Please design the crank that drives a robot's forearm through a rod. Take the shoulder axis as datum, x toward the rod pin, y along the axis and z square to both.

A reducer output of 340 mm, with its face at y = −240, turns the crank with up to 36.7 kNm through twelve M20 screws on a 280 mm circle. The lower arm's hub ends at y = −150, and a 120 mm shaft pressed into the crank runs in it. At x = 625 a rod end, 98 mm wide with its washers and centred on y = 0, turns on a 60 mm pin. It pulls with up to 110 kN, at 22° to 90° to the crank's line, as it swings from 25° to 158° from x toward z; an emergency stop may double that.

A counterweight of up to 800 kg sits at z = −5 on four M20 screws at x = 752 and 808, y = ±108. A damper stops the crank at 275 mm radius and y = −202, on a line 95° from x toward z, with 170 kN. Another, on the lower arm, meets the crank's back over the pin at x = 582 and y = −97, also with 170 kN, where the back rises by 11.5°. Two buffers of 130 kN each meet its underside near x = 770, y = ±105. Yearly need: 300.

The drive sits at the side and the rod in the middle, so the crank has to step across by 200 mm. At the hub only 90 mm is free between the arm and the reducer's face. The finished hub is 79 mm thick at the shaft and clears the arm by at least 8 mm.

Past x = 250 the body widens into a box 316 mm across with 22 mm walls. The neck before it is solid. The rod's pull along the crank bends it sideways: 102 kN x 0.2 m on a section of about 300 x 90 mm gives some 50 MPa. An emergency stop can double that, so I use cast steel, which bends a long way before it breaks. Sand casting with a core package forms the step, the box and the rod slot together.

The two pin bores are 62 and 58 mm, so a stepped pin slides freely until it is nearly home. The stop lug is cast onto the hub, and the counterweight's seat is milled flat.

CAD program (FreeCAD, mm):

```python
"""Crank."""

import math
import FreeCAD as App
import Part
from FreeCAD import Vector

NEAR, FAR, UP, DOWN, REAR = (Vector(*v) for v in ((0, -1, 0), (0, 1, 0), (0, 0, 1), (0, 0, -1), (1, 0, 0)))
SIDES = (NEAR, FAR)
ORIGIN = Vector(0, 0, 0)


def on_face(at, way):
    """The place of a piece whose z points along way."""
    x_dir = Vector(1, 0, 0)
    return App.Placement(at, App.Rotation(x_dir, way.cross(x_dir), way, "ZXY"))


def spaced(count):
    return tuple((k + 0.5) * 360 / count for k in range(count))


def ring(at, way, circle, angles):
    """Points on a bolt circle at these angles."""
    place = on_face(at, way)
    return [place.multVec(Vector(circle / 2 * math.cos(math.radians(a)), circle / 2 * math.sin(math.radians(a)), 0)) for a in angles]


def on_posts(*offsets):
    return tuple(post + offset for post in (60, 180, 300) for offset in offsets)


def corners(*points):
    """The belt that rounds the corners (u, v, radius) of an anticlockwise polygon."""
    circles = []
    for before, (u, v, r), after in zip(points[-1:] + points[:-1], points, points[1:] + points[:1]):
        a = Vector(u - before[0], v - before[1], 0).normalize()
        b = Vector(after[0] - u, after[1] - v, 0).normalize()
        turn = a.cross(b).z
        centre = Vector(u, v, 0) + (b - a) * (r / abs(turn))
        circles.append((centre.x, centre.y, math.copysign(r, turn)))
    return tuple(circles)


def slot(length, width):
    return (((width - length) / 2, 0, width / 2), ((length - width) / 2, 0, width / 2))


def at_y(y, points):
    return [Vector(x, y, z) for x, z in points]


STOCK = 3  # on every machined face of a casting
LEAD = 1  # lead-in chamfers
PITCH = {8: 1.25, 20: 2.5}
CLAMP_HOLE = 9
CARRIER_PLAY = 0.3  # in the recesses for the reducers' outputs, so that a link lines up with its second bearing before it is screwed tight
CRANK = 625
# cycloidal reducer 450:1, 36.7 kNm in starting and holding
REDUCER_BODY, REDUCER_FLANGE_FROM, REDUCER_CARRIER = 410, 185, 340
REDUCER_OUT_CIRCLE, REDUCER_OUT_ANGLES, REDUCER_OUT_SCREW = 280, on_posts(-24, -8, 8, 24), 20
PILOT = 5
CRANK_BEARING_BORE = 120  # cylindrical roller bearing NCF 3024, 120 x 180 x 46
ROD_BEARING_BORE = 60  # sealed cylindrical roller bearing SL04 5012, 60 x 95 x 46
CHEEK_OUT = 425
OUTPUT_FACE = CHEEK_OUT - REDUCER_FLANGE_FROM  # of the two shoulder reducers
CRANK_LUG_ANGLE, CRANK_LUG = -95, corners((150, -150, 6), (340, -36, 14), (340, 0, 4), (150, 0, 6))
HUB_FAR = OUTPUT_FACE + PILOT
CRANK_OUTLINE = ((0, 0, 200), *corners((0, -200, 0), (300, -196, 300), (838, -70, 24), (838, -2, 24), (712, -2, 20), (668, 92, 30), (560, 70, 60), (380, -10, 200), (270, 0, 150), (170, 110, 0))[1:-1])
CRANK_PLAN = corners((-300, -248, 30), (350, -248, 40), (455, -158, 40), (900, -158, 30), (900, 158, 30), (440, 158, 40), (250, -158, 40), (-300, -158, 30))  # x, y, radius; the ends lie outside the outline
CRANK_WEB = ((20, 40, 150), (170, -30, 100), (150, 100, 100))  # deepens the neck where it leaves the hub
CRANK_HALF, CRANK_WALL, CRANK_BACK, CRANK_NECK = 158, 22, 161, 345  # the neck is solid, as the rod pulls with 100 kN beside it
SLOT_WIDTH, PIN_D, PIN_STEP = 98.4, ROD_BEARING_BORE, 2  # the rod pins are stepped, so that each seat passes freely to its own bore
PIN_CIRCLE = 80
CRANK_SCOOP = corners((425, 80, 4), (570, -70, 10), (570, 80, 10))
SCOOP_HALF = 45
WEIGHT_SEAT = -5
WEIGHT_SCREWS = [Vector(x, y, WEIGHT_SEAT) for x in (752, 808) for y in (-108, 108)]


def pin_seats(at, half):
    """The far and the near lug's bore for a rod pin."""
    lug = half - SLOT_WIDTH / 2 + STOCK + 2
    return [(at + FAR * half, FAR, PIN_D + PIN_STEP, lug, None, LEAD), (at + NEAR * (half - lug + 1), FAR, PIN_D - PIN_STEP, lug, None, 0)]


# at, way, d, inner
CRANK_FACINGS = [
    (NEAR * HUB_FAR, NEAR, REDUCER_BODY, REDUCER_CARRIER - 10),  # reducer face
    (NEAR * CRANK_BACK, FAR, 170, CRANK_BEARING_BORE - 10)]  # shaft collar seat
# at, way, d, depth, inner, lead
CRANK_BORES = [
    (NEAR * HUB_FAR, NEAR, REDUCER_CARRIER + CARRIER_PLAY, PILOT, CRANK_BEARING_BORE - 10, LEAD),  # reducer pilot
    (NEAR * CRANK_BACK, FAR, CRANK_BEARING_BORE, HUB_FAR + STOCK - CRANK_BACK, None, LEAD),  # shaft seat
    *pin_seats(REAR * CRANK, CRANK_HALF)]
# start, end, width, height
COUNTERWEIGHT_SEAT = (Vector(785, -240, WEIGHT_SEAT), Vector(785, 240, WEIGHT_SEAT), 125, 20)
ROD_SLOT = (Vector(556, 0, -120), Vector(842, 0, -120), SLOT_WIDTH, 215)
# points, way, d, depth, tapped
CRANK_HOLES = [
    (ring(NEAR * OUTPUT_FACE, NEAR, REDUCER_OUT_CIRCLE, REDUCER_OUT_ANGLES), NEAR, REDUCER_OUT_SCREW, 41, True),  # reducer
    (WEIGHT_SCREWS, UP, 20, 40, True),  # weight
    (ring(Vector(CRANK, CRANK_HALF, 0), FAR, PIN_CIRCLE, spaced(3)), FAR, 8, 15, True),  # pin
    ([Vector(x, -30, 25) for x in (408, 438)], UP, CLAMP_HOLE, 60, False),  # clamp
    *[(at_y(side.y * CRANK_HALF, ((476, -30), (476, -110))), side, CLAMP_HOLE, CRANK_WALL + 4, False) for side in SIDES]]


def belt_edges(circles, inset=0):
    """The arcs and straights of a belt laid round these circles, drawn in by inset."""
    wheels = [(Vector(u, v, 0), r - inset) for u, v, r in circles]
    normals = []
    for (a, ra), (b, rb) in zip(wheels, wheels[1:] + wheels[:1]):
        along, lean = (b - a).normalize(), (ra - rb) / (b - a).Length
        normals.append(along * lean + Vector(along.y, -along.x, 0) * math.sqrt(1 - lean * lean))
    edges = []
    for k, ((a, ra), (b, rb)) in enumerate(zip(wheels, wheels[1:] + wheels[:1])):
        on, off = normals[k - 1], normals[k]
        start, end = math.atan2(on.y, on.x), math.atan2(off.y, off.x)
        # a hollow corner turns clockwise
        sweep = (end - start) % (2 * math.pi) if ra > 0 else -((start - end) % (2 * math.pi))
        middle = start + sweep / 2
        edges.append(Part.Arc(a + on * ra, a + Vector(math.cos(middle), math.sin(middle), 0) * ra, a + off * ra).toShape())
        edges.append(Part.LineSegment(a + off * ra, b + off * rb).toShape())
    return edges


def belt(circles, inset=0):
    return Part.Face(Part.Wire(belt_edges(circles, inset)))


def slab(outline, at, way, height, inset=0):
    """A belt that stands on `at` and rises along way: (x, z) across y, (x, y) across z."""
    face = belt(outline, inset)
    if abs(way.y) > 0.9:
        face.rotate(ORIGIN, Vector(1, 0, 0), 90)
    face.translate(at)
    return face.extrude(way * height)


def both_ways(outline, half, inset=0):
    """A body that reaches as far to each side of y = 0."""
    return slab(outline, NEAR * half, FAR, 2 * half, inset)


def spun(profile):
    """A body of revolution about z from (radius, z) corners."""
    points = [Vector(r, 0, z) for r, z in profile]
    return Part.Face(Part.makePolygon(points + points[:1])).revolve(ORIGIN, UP, 360)


def placed(shape, at, way):
    return shape.transformed(on_face(at, way).toMatrix())


def peg(at, way, d, length):
    return Part.makeCylinder(d / 2, length, at, way)


def facing_cut(at, way, d, inner):
    r, top = d / 2, 4 * STOCK
    return placed(spun([(inner / 2, 0), (r, 0), (r, top), (inner / 2, top)]), at, way)


def bore_cut(at, way, d, depth, inner, lead):
    r = d / 2
    mouth = [(r, -lead), (r + lead + 0.5, 0.5)] if lead else [(r, 0.5)]
    return placed(spun([(0, -depth), (r, -depth), *mouth, (0, 0.5)]), at, way)


def track_cut(start, end, width, height):
    run = end - start
    return slab(((0, 0, width / 2), (run.x, run.y, width / 2)), start, UP, height)


def cored(bores):
    """The sand that leaves each bore with stock on its wall and floor."""
    return [peg(at + way * (STOCK + 2), way * -1, d - 2 * STOCK, depth + 2 + (0 if inner else STOCK + 2.5)) for at, way, d, depth, inner, lead in bores]


def tap_drill(d):
    return round(d - PITCH[d] + 0.01, 1)


def hole_cut(d, depth, tapped):
    """One hole. A blind thread has three pitches of tap drill and the drill's point under it."""
    r = d / 2
    if tapped:
        core, deep = tap_drill(d) / 2, depth + 3 * PITCH[d]
        return spun([(0, 1), (r, 1), (r, -depth), (core, -depth), (core, -deep), (0, -deep - 0.6 * core)])
    return spun([(0, 1), (r, 1), (r, -depth - 1), (0, -depth - 1 - 0.6 * r)])


def crank_block(inset=0):
    plan = slab(CRANK_PLAN, DOWN * 300, UP, 600, inset)
    block = plan.common(slab(CRANK_OUTLINE, NEAR * 260, FAR, 450, inset)).removeSplitter().Solids[0]
    if not inset:
        flanks = []
        for f in block.Faces:
            u0, u1, v0, v1 = f.ParameterRange
            if abs(f.normalAt((u0 + u1) / 2, (v0 + v1) / 2).y) < 1e-6:
                flanks.append(f)
        rims = [e for e in block.Edges if sum(e.isSame(other) for f in flanks for other in f.Edges) == 1]
        block = block.makeFillet(14, rims)
    return block


def crank_skin():
    web = slab(CRANK_WEB, NEAR * (CRANK_BACK - 2), NEAR, HUB_FAR + 4 - CRANK_BACK)
    lug = slab(CRANK_LUG, NEAR * (CRANK_BACK - 2), NEAR, HUB_FAR + 4 - CRANK_BACK)
    lug.rotate(ORIGIN, Vector(0, 1, 0), CRANK_LUG_ANGLE)
    return crank_block().fuse(web).removeSplitter().fuse(lug).removeSplitter()


def crank_cores():
    start, end = ROD_SLOT[:2]
    middle, length = (start + end) * 0.5, (end - start).Length + SLOT_WIDTH
    room = crank_block(CRANK_WALL).common(Part.makeBox(600, 800, 800, Vector(CRANK_NECK, -400, -400)))
    for wall in [
            slab(slot(length, SLOT_WIDTH), middle + DOWN * 150, UP, 400, inset=-CRANK_WALL + STOCK),
            both_ways(CRANK_SCOOP, SCOOP_HALF + CRANK_WALL - 2, inset=2 - CRANK_WALL),
            peg(Vector(CRANK, -200, 0), FAR, 100, 400),
            *[peg(p, DOWN, 46, 100) for p in WEIGHT_SCREWS]]:
        room = room.cut(wall)
    room = max(room.removeSplitter().Solids, key=lambda s: s.Volume)
    window = slab(slot(80, 60), Vector(425, -30, -110), DOWN, 110)  # lets the core out
    return [room, slab(slot(length, SLOT_WIDTH), middle + DOWN * 50, UP, 300, inset=STOCK), both_ways(CRANK_SCOOP, SCOOP_HALF), window, *cored(CRANK_BORES)]


crank = crank_skin()
for core in crank_cores():
    crank = crank.cut(core)
crank = crank.removeSplitter()

seats = [facing_cut(*facing) for facing in CRANK_FACINGS]
seats += [bore_cut(*bore) for bore in CRANK_BORES]
seats += [track_cut(*COUNTERWEIGHT_SEAT), track_cut(*ROD_SLOT)]
for seat in seats:
    crank = crank.cut(seat)
crank = crank.removeSplitter()

for points, way, d, depth, tapped in CRANK_HOLES:
    tool = hole_cut(d, depth, tapped)
    for point in points:
        crank = crank.cut(placed(tool, point, way))

result = crank.removeSplitter()
Part.show(result)
```
